- Centres a gripper on a robot's tool flange, so that it comes back to the same place after each change.
- Both the flange and the gripper's plate have a recess, 100 mm across (H7) and 6 mm deep. They face each other, and the two faces must close metal to metal.
- Screws carry the load, and a separate dowel sets the angle. During tightening the part may take the gripper's weight sideways, 0.8 kN.
- A cable and an air hose pass through the middle and need 65 mm clear.
- It is handled often, put in by hand, and must enter without jamming.
- Indoor use, some water.
- 400 a year.

A plain ring, half in each recess, does this without a spigot on either neighbour. S355 stands up to repeated handling better than aluminium would, and blackening slows rust.

The outside is 99.96 mm, a sliding fit by hand. The length is 11.8 mm against 12 mm of total depth, so the ring can never hold the two faces apart.

I leave the bore at 80 mm. That clears the cable and hose by a wide margin, and the 10 mm wall is stiff enough for 0.8 kN. Both outer edges have a 0.8 mm chamfer, so that the ring finds its recess.

The seat is turned in one set-up, so both halves share one axis. The ring is then parted off the tube, faced and chamfered behind.

The part in build123d (millimetres):

```python
"""Centring ring."""

from build123d import *

LEAD_IN = 0.8


def turned(outline, plane=Plane.XY, mode=Mode.ADD, rounds=()):
    """Revolves (radius, height) points about the plane's normal; rounds: (point number, radius)."""
    with BuildSketch(Plane(plane.origin, plane.x_dir, -plane.y_dir), mode=Mode.PRIVATE) as half:
        Polygon(*outline, align=None)
        for k, radius in rounds:
            fillet(half.vertices().sort_by_distance((*outline[k], 0))[0], radius)
    return revolve(half.sketch, Axis(plane.origin, plane.z_dir), mode=mode)


def drum(d, z0, z1, plane=Plane.XY, mode=Mode.ADD, bore=0, edge=0):
    """A cylinder or ring on the plane's normal, with chamfered outer edges."""
    rim = [(d / 2 - edge, z0), (d / 2, z0 + edge), (d / 2, z1 - edge), (d / 2 - edge, z1)] if edge else [(d / 2, z0), (d / 2, z1)]
    return turned([(bore / 2, z0), *rim, (bore / 2, z1)], plane, mode)


FIT = 0.04  # off a spigot's diameter


def make_ring(bore, outside, wide, edge=0):
    """Bearings, bushes, washers and other plain rings."""
    with BuildPart() as part:
        drum(outside, 0, wide, bore=bore, edge=edge)
    return part.part


FLANGE_PILOT = (100, 6)
ADAPTER_BORE = 80
CENTRING_RING = ADAPTER_BORE, FLANGE_PILOT[0] - FIT, 2 * FLANGE_PILOT[1] - 0.2, LEAD_IN  # half in the flange's recess, half in the adapter's

result = make_ring(*CENTRING_RING)
```
